The lens of a lamp head needs a retainer that the owner can take off and refit by hand, without tools. Heights run forwards from a shoulder on the head's aluminium body.

The body is 67 mm across at the shoulder. Ahead of it stands a male thread, M64 × 0.75, from 1.2 mm up to the body's rim at 5.5 mm. Inside lies a glass lens with a 54 mm flange, front face at 4.2 mm. Its dome is 50 mm across at the flange, narrows to 46 mm at height 8, and must not be touched. On the flange rests a silicone O-ring, 50 × 2 mm, which should be squeezed by about 15%, however hard the owner turns.

It should look like part of the body. 50,000 a year.

"However hard the owner turns" means a hard stop. The skirt runs home on the body's shoulder, and the lip's underside then lies at 5.9 mm. That leaves 1.7 mm for the 2 mm O-ring, a squeeze of 15%, and keeps 0.4 mm off the body's rim.

The outside is 67 mm, flush with the body, and the skirt is 8 mm deep, enough for fingers to grip. The front edge has a 1 mm bevel.

The opening is 50 mm. The dome has already narrowed to about 48.3 mm where it enters, so there is 0.8 mm of air round the glass, while the lip still covers the whole O-ring.

I turn it from 6061-T6 tube, since most of a solid bar would be swarf. Thread, lip and seating face are cut in one chucking, so they run true to each other. A 1.2 mm groove behind the thread lets the tool run out, and 3.5 mm of thread engages. It is powder coated with the thread masked.

CAD program (CadQuery, mm):

```python
"""Front ring. z runs forwards from the back of the head, so the body's shoulder, on which the ring screws home, lies at z = 16.5."""

import cadquery as cq
from math import sqrt

HEAD_D, HEAD_H = 67, 24.5
FRONT_BEVEL = 1
APERTURE = 50
RING_SKIRT = 8  # the ring is a flush cap that the fingers turn
RING_THREAD = 64
RING_RELIEF = 1.2
RING_GROOVE = 64.2
SHOULDER_Z = HEAD_H - RING_SKIRT
DOME_OUT, DOME_R, DOME_L = 15, 30, 42  # stand-out, and the ellipse's half axes
LENS_EDGE = 3.5
DOME_D = 50
CUSHION_GAP = 1.7
DOME_H = round(DOME_L * (1 - sqrt(1 - (DOME_D / 2 / DOME_R) ** 2)), 1)
LENS_Z = HEAD_H + DOME_OUT - DOME_H - LENS_EDGE
LIP_Z = LENS_Z + LENS_EDGE + CUSHION_GAP

lip = cq.Workplane("XY", origin=(0, 0, LIP_Z))

ring = (
    cq.Workplane("XY", origin=(0, 0, SHOULDER_Z))
    .circle(HEAD_D / 2)
    .extrude(RING_SKIRT)
    .faces(">Z")
    .edges()
    .chamfer(FRONT_BEVEL)
    .cut(lip.circle(RING_THREAD / 2).extrude(-RING_SKIRT))
    .cut(lip.circle(RING_GROOVE / 2).extrude(-RING_RELIEF))
    .faces(">Z")
    .workplane()
    .hole(APERTURE)
)

result = ring
```
